Job: cover the three upper contacts of a 400 A fuse switch, where the arc is drawn, and carry the three arc chutes in front of them. Distances are in mm up from the switch's middle, heights from the base's back.

Interfaces
- Contacts at x 0 and ±65: jaws from 41.5 to 71, tips at height 71.
- Fuse blades 6 thick, reaching 75 up as they swing out forward.
- Chutes, one per pole: 40 wide, 25 high, 53 long, with a 44 wide, 4 thick flange at the mouth. Mouth at 54, facing down. Loose steel plates inside must not slide out of the mouth.
- Cover fins at x ±35.4 to 38.6, 47 to 116 up, dipping to height 23. A rib on each reaches x ±39.3 at 74 up, down to height 52.
- Base floor at height 3, pedestal at height 20.5 from 49 to 94 up, sides' inner faces at x ±100.6. Walls between the poles at x ±30.7 to 34.3, reaching height 100 as far as 64 up and at most 77 beyond.
- Base rim at height 80; 12 wide catches with undersides at height 58, at x ±30.3 (80 up) and ±100.2 (70 up).

Also
- Stops a 12 mm finger.
- Chutes and shield fit without screws.
- 20,000 a year.

One moulding in PA6-GF30 V0 can insulate, guide the blades and hold the chutes by its own hooks, so nothing needs a screw.

The deck is 2.5 mm thick and its front lies at height 79.7, just under the rim. Three hoods below it wall off the contacts. The blade slots are 8 mm wide at the deck, which leaves 1 mm on each side of a blade there and stops a finger. They run to 84 mm, past the blade tips' swing.

With only the deck's lip, which ends at height 66.5, the cable end would be open to the live terminals, over 60 mm wide at each pole. So a shroud runs on from the lip down to height 23.3, just over the terminals' nut holders. At the sides, where nearly 15 mm is free beside the nut holders, it reaches down to the base's floor and a rib stiffens it.

Each cable has an opening 44 wide that narrows toward its top at height 60. It is open at the bottom, so the shield drops over connected cables. The lug lies on the contact at height 27, centred by its bolt. A 240 mm² lug, the usual size for 400 A, is about 40 wide and 29 thick, which leaves 60 − 27 − 29 = 4 mm above it. The widest gaps, in the opening's upper corners, are about 7 mm, or 10 mm with a 185 mm² lug, so a 12 mm finger stays out. The lug's barrel stands outside and needs a shrink sleeve that reaches the shroud. An opening without a cable lets a finger in, so the switch stays dead until all three cables are on.

Each chute lies between two clasps that hook over its top. The clasps are 12 mm wide at the root and taper to 5 mm, but the eye in each leaves about 5.5 mm of plastic at the root and 6 mm at the eye's top, so they bend most at the root, as a plain strip does. Passing the chute bends them about 0.9 mm over 25 mm, which strains the 2 mm thick root by 1.5 × 2 × 0.9 / 25² = 0.4%, little for PA6-GF30. They stand just behind the chute's flange, which stops it sliding up. Two posts before each mouth stop it sliding down and shut the steel plates in.

The cover's fins pass through slots about 5.3 mm wide in the deck, and ribs beyond the slots' ends tie the deck together. Four ramped hooks hold the shield to the base.

CAD program (FreeCAD, mm):

```python
"""Upper shield."""

import FreeCAD as App
import Part
from FreeCAD import Vector
from math import radians, tan

DRAFT = 0.5
WALL = 2.5
PLAY = 0.3
SLOPE = tan(radians(DRAFT))
PITCH = 65
POLES, ENDS = (-PITCH, 0, PITCH), (-1, 1)
HALF_W, BASE_Y, RIM = 105, (-131, 125), 80
FLOOR, SIDE_IN = 3, 100.6  # the base's: height of its floor, inside of its sides
PHASE_X = (30.7, 34.3)
PHASE_Y = (-52, 64)
PEDESTAL_Y, PEDESTAL_TOP = (49, 94.3), 20.5
HOOK_T, HOOK_W, BARB, BARB_RAMP, HOOK_TIP, HOOK_OFFSET, CATCH_Z = 2, 12, 1.5, 1, 3, 2, 58
CATCHES = [(30.3, 80, -1), (100.2, 70, -1)]  # on the base's walls: x, y, facing
DECK_Z, DECK_START, LIP_Z, PRY_NOTCH = (77.2, 79.7), 50, 66.5, (3, 5)
HOOD_Y, HOOD_TOP, HOOD_HALF, HOOD_EAVES = 39.5, 16, 24.5, 52  # the longest NH2 body, 75, swings in between these hoods and those of the lower contacts
HOOD_BROW, HOOD_LIP, JAW_ROOM_HALF, JAW_ROOM_TOP = 10, 1.2, 11, 72  # the hood's front is thinner before the jaws
HOOD_VENT_X, HOOD_VENT_Z = (12.5, 15.5), (46, 68)
BLADE_SLOT, BLADE_SLOT_Z, BLADE_SLOT_END = 8, 38, 84
FIN_SLOT_X, TIE_X, TIE_Y = (34, 40.3), (15, 58), 117.3  # a second rib ties the deck together round each fin's slot
SHROUD_FOOT, SHROUD_CORNER = 23.3, 88  # clear of the base's nut holders, which reach height 23 and x 86
SHROUD_RIB = (98, 112)  # x and y from which a rib stiffens the shroud's corner
CABLE_WAY = [(22.2, PEDESTAL_TOP), (22, 36), (12, 60)]  # half the opening for a cable lug of 185 to 240 mm2
CHUTE_Y = 54
CHUTE_HALF = 20
CHUTE_H = 25
CHUTE_FLANGE = 4
POST_X = 15
POST_W = 8
CLASP_TOP = 5
CLASP_EYE = (6.5, 21)
BARRIER_X = (35.4, 38.6)
SHIELD_EDGE = BASE_Y[1] - RIM * SLOPE


def about(middle, half):
    return middle - half, middle + half


def at_end(end, span):
    return end * span[0], end * span[1]


def both_sides(points):
    return [*points, *[(-x, y) for x, y in reversed(points)]]


def prism(points, along):
    return Part.Face(Part.makePolygon([*points, points[0]])).extrude(along)


def tapered(x, y, z, inset_x, inset_y):
    """A block from z[0], where it has its size, to z[1], where each side has moved in by its inset."""
    (x0, x1), (y0, y1) = sorted(x), sorted(y)
    low = (x0, x1, -y1, -y0)
    high = (x0 + inset_x, x1 - inset_x, inset_y - y1, -y0 - inset_y)
    if z[1] < z[0]:
        low, high = high, low
    # a wedge tapers along y, so it is drawn lying down and then stood up
    wedge = Part.makeWedge(low[0], min(z), low[2], high[2], high[0],
                           low[1], max(z), low[3], high[3], high[1])
    return wedge.rotated(Vector(0, 0, 0), Vector(1, 0, 0), 90)


def block(x, y, z):
    """A block from z[0], where it has its size, to z[1], narrowing by the draft."""
    inset = abs(z[1] - z[0]) * SLOPE
    return tapered(x, y, z, inset, inset)


def rounded_block(x, y, z, radius):
    """A block that narrows upward by the draft, with rounded upright edges."""
    (x0, x1), (y0, y1) = sorted(x), sorted(y)
    height = z[1] - z[0]
    inset = height * SLOPE
    inner_x, inner_y = (x0 + radius, x1 - radius), (y0 + radius, y1 - radius)
    parts = [tapered((x0, x1), inner_y, z, inset, 0), tapered(inner_x, (y0, y1), z, 0, inset)]
    corners = [(inner_x[1], inner_y[1], 0), (inner_x[0], inner_y[1], 90),
               (inner_x[0], inner_y[0], 180), (inner_x[1], inner_y[0], 270)]
    for corner_x, corner_y, angle in corners:
        centre = Vector(corner_x, corner_y, z[0])
        quarter = Part.makeCone(radius, radius - inset, height, centre, Vector(0, 0, 1), 90)
        parts.append(quarter.rotated(centre, Vector(0, 0, 1), angle))
    return parts[0].multiFuse(parts[1:]).removeSplitter()


def hook(length, ramp=0):
    """A snap arm along z, whose barb points to +x and catches at its length."""
    crest = length + ramp
    tip = crest + HOOK_TIP
    profile = [(-HOOK_T, 0), (0, 0), (length * SLOPE, length), (BARB, crest), (BARB - 0.1, crest + 0.5),
               (0, tip), (2 * tip * SLOPE - HOOK_T, tip)]
    arm = prism([Vector(x, -HOOK_W, z) for x, z in profile], Vector(0, 2 * HOOK_W, 0))
    return arm.common(block(about(0, 2 * HOOK_T), about(0, HOOK_W / 2), (0, tip)))


def hook_window(length):
    """The room under a barb, through which the mould forms it."""
    return block((0, max(3, length / 8)), about(0, HOOK_W / 2), (0, length))


def hook_pair(x, y, z, facing):
    """Place and length of a left and a right hook from z[0] to z[1]; facing is 1 outward, -1 inward."""
    z_dir = Vector(0, 0, 1 if z[1] > z[0] else -1)
    pair = []
    for side in ENDS:
        x_dir = Vector(side * facing, 0, 0)
        turn = App.Rotation(x_dir, z_dir.cross(x_dir), z_dir)
        pair.append((App.Placement(Vector(side * x, y, z[0]), turn), abs(z[1] - z[0])))
    return pair


SHIELD_HOOKS = [h for x, y, facing in CATCHES
                for h in hook_pair(x + facing * HOOK_OFFSET, y, (DECK_Z[1], CATCH_Z), -facing)]
CHUTE_HOOKS = [(App.Placement(Vector(x, 0, 0), App.Rotation()) * place, length) for x in POLES for place, length in
               hook_pair(CHUTE_HALF + 0.5, CHUTE_Y + CHUTE_FLANGE + PLAY + HOOK_W / 2, (DECK_Z[0], DECK_Z[1] + CHUTE_H + PLAY), -1)]


def hood_body(inset):
    half = [(HOOD_HALF, 0), (HOOD_HALF - 0.5, HOOD_EAVES), (HOOD_TOP, DECK_Z[1])]
    points = [Vector(x, 0, z) for x, z in both_sides(half)]
    section = Part.Face(Part.makePolygon([*points, points[0]]))
    if inset:
        section = section.makeOffset2D(-inset, join=2)
    body = section.extrude(Vector(0, DECK_START + 2 * WALL, 0))
    top_edges = [e for e in body.Edges if e.BoundBox.YLength > WALL and e.CenterOfMass.z > HOOD_EAVES + WALL]
    return body.makeFillet(2 * WALL - inset, top_edges)


def shield_form(inset):
    """Three hoods, an apron and the deck as a solid body, or, with an inset, the room behind them."""
    across = about(0, HALF_W + inset)
    front = HOOD_Y + inset
    hood = hood_body(inset).common(block(across, (front, BLADE_SLOT_END), (FLOOR, RIM)))
    brow = [(0, -HOOD_BROW), (WALL, 0), (-WALL, 0)]
    hood = hood.cut(prism([Vector(-HALF_W, front + y, DECK_Z[1] + z) for y, z in brow], Vector(2 * HALF_W, 0, 0)))
    form = block(across, (DECK_START + inset, WALL - BASE_Y[0] + inset), (FLOOR, DECK_Z[1] - inset))
    return form.multiFuse([hood.translated(Vector(x, 0, 0)) for x in POLES]).removeSplitter()


def deck_slots():
    """Slots for the three blades, and two pry notches."""
    slots = [block(about(x, BLADE_SLOT / 2), (HOOD_Y - 1, BLADE_SLOT_END), (DECK_Z[1], BLADE_SLOT_Z)) for x in POLES]
    notches = [block(about(x, PRY_NOTCH[0] / 2), about(SHIELD_EDGE, PRY_NOTCH[1]), (DECK_Z[1], DECK_Z[1] - PRY_NOTCH[1]))
               for x in POLES[::2]]
    return slots + notches


def hood_vents():
    upright = App.Placement(Vector(0, 0, 0), App.Rotation(Vector(1, 0, 0), 90)).toMatrix()
    return [block([x + side * edge for edge in HOOD_VENT_X], HOOD_VENT_Z,
                  at_end(-1, (HOOD_Y - WALL, HOOD_Y + 2 * WALL))).transformed(upright)
            for x in POLES for side in ENDS]


def shroud_openings():
    """Room in the shroud for the nut holders, the walls between the poles and the cables."""
    along = (TIE_Y + WALL, BASE_Y[1] + WALL)
    holders = block(about(0, SHROUD_CORNER), along, (0, SHROUD_FOOT))
    walls = [block(at_end(side, (PHASE_X[0] - PLAY, PHASE_X[1] + PLAY)), along, (0, LIP_Z)) for side in ENDS]
    cables = [prism([Vector(x + half, along[0], z) for half, z in both_sides(CABLE_WAY)], Vector(0, along[1] - along[0], 0))
              for x in POLES]
    return [holders, *walls, *cables]


def shield():
    """Walls three contacts off from the fuse bay; the hoods stand on the base's floor and the apron on its pedestal."""
    across = about(0, HALF_W)
    plate = shield_form(0).cut(shield_form(WALL))
    # the lip runs on down as a shroud, which keeps fingers off the terminals
    shroud_z = (DECK_Z[1], FLOOR + PLAY)
    shroud_ribs = [block(at_end(side, (SHROUD_RIB[0], SIDE_IN + WALL)), (SHROUD_RIB[1], SHIELD_EDGE), shroud_z) for side in ENDS]
    plate = plate.multiFuse([block(across, about(SHIELD_EDGE, WALL), shroud_z), *shroud_ribs]).removeSplitter()
    plate = plate.common(block(about(0, SIDE_IN + PLAY), (0, SHIELD_EDGE), (DECK_Z[1], 0)))
    plate = plate.cut(block(across, (PEDESTAL_Y[0] - PLAY, PEDESTAL_Y[1]), (0, PEDESTAL_TOP)))
    for opening in [*deck_slots(), *hood_vents(), *shroud_openings()]:
        plate = plate.cut(opening)
    for x in POLES:
        plate = plate.cut(block(about(x, JAW_ROOM_HALF), (HOOD_Y + HOOD_LIP, DECK_START), (FLOOR, JAW_ROOM_TOP)))
    for side in ENDS:
        plate = plate.cut(block(at_end(side, (PHASE_X[0] - PLAY, PHASE_X[1] + PLAY)),
                                (-DECK_START - 2 * WALL, PHASE_Y[1] + PLAY), (0, RIM)))
    for place, length in SHIELD_HOOKS:
        plate = plate.cut(hook_window(length + BARB_RAMP).transformed(place.toMatrix()))
    plate = plate.multiFuse([hook(length, BARB_RAMP).transformed(place.toMatrix()) for place, length in SHIELD_HOOKS])
    return plate.removeSplitter()


def chute_post():
    """Stands before the mouth of an arc chute and shuts its plates in."""
    height = CHUTE_H - WALL
    half = [(POST_W / 2, 0), (POST_W / 2 - height / tan(radians(84)), height)]
    pillar = prism([Vector(x, -WALL, z) for x, z in both_sides(half)], Vector(0, WALL, 0))
    return pillar.common(block(about(0, POST_W), (-WALL, -0.1), (0, CHUTE_H)))


def clasp(length):
    """A chute's snap hook, which tapers like an A."""
    half = [(HOOK_W / 2, 0), (CLASP_TOP / 2, length + HOOK_TIP)]
    arm = prism([Vector(-2 * HOOK_T, y, z) for y, z in both_sides(half)], Vector(4 * HOOK_T, 0, 0))
    return arm.common(hook(length))


def clasp_eye():
    """The opening in a clasp, which the mould forms through the deck."""
    half = [(CLASP_EYE[0] / 2, 0), (0.6, CLASP_EYE[1])]
    return prism([Vector(-WALL, y, z) for y, z in both_sides(half)], Vector(2 * WALL, 0, 0))


upper = shield()
for side in ENDS:
    upper = upper.cut(rounded_block(at_end(side, FIN_SLOT_X), (HOOD_Y, TIE_Y), (PEDESTAL_TOP, RIM), WALL))
    upper = upper.cut(block(at_end(side, (PHASE_X[0], BARRIER_X[1])), (HOOD_Y, PHASE_Y[1] + PLAY), (0, RIM)))
    tie = block(at_end(side, TIE_X), (TIE_Y, TIE_Y + WALL), (DECK_Z[1], LIP_Z))
    posts = [chute_post().translated(Vector(x + side * POST_X, CHUTE_Y, DECK_Z[1])) for x in POLES]
    upper = upper.multiFuse([tie, *posts]).removeSplitter()
for place, length in CHUTE_HOOKS:
    upper = upper.cut(hook_window(length).transformed(place.toMatrix()))
upper = upper.multiFuse([clasp(length).transformed(place.toMatrix()) for place, length in CHUTE_HOOKS]).removeSplitter()
for place, _ in CHUTE_HOOKS:
    upper = upper.cut(clasp_eye().transformed(place.toMatrix()))

result = upper.removeSplitter()
Part.show(result)
```
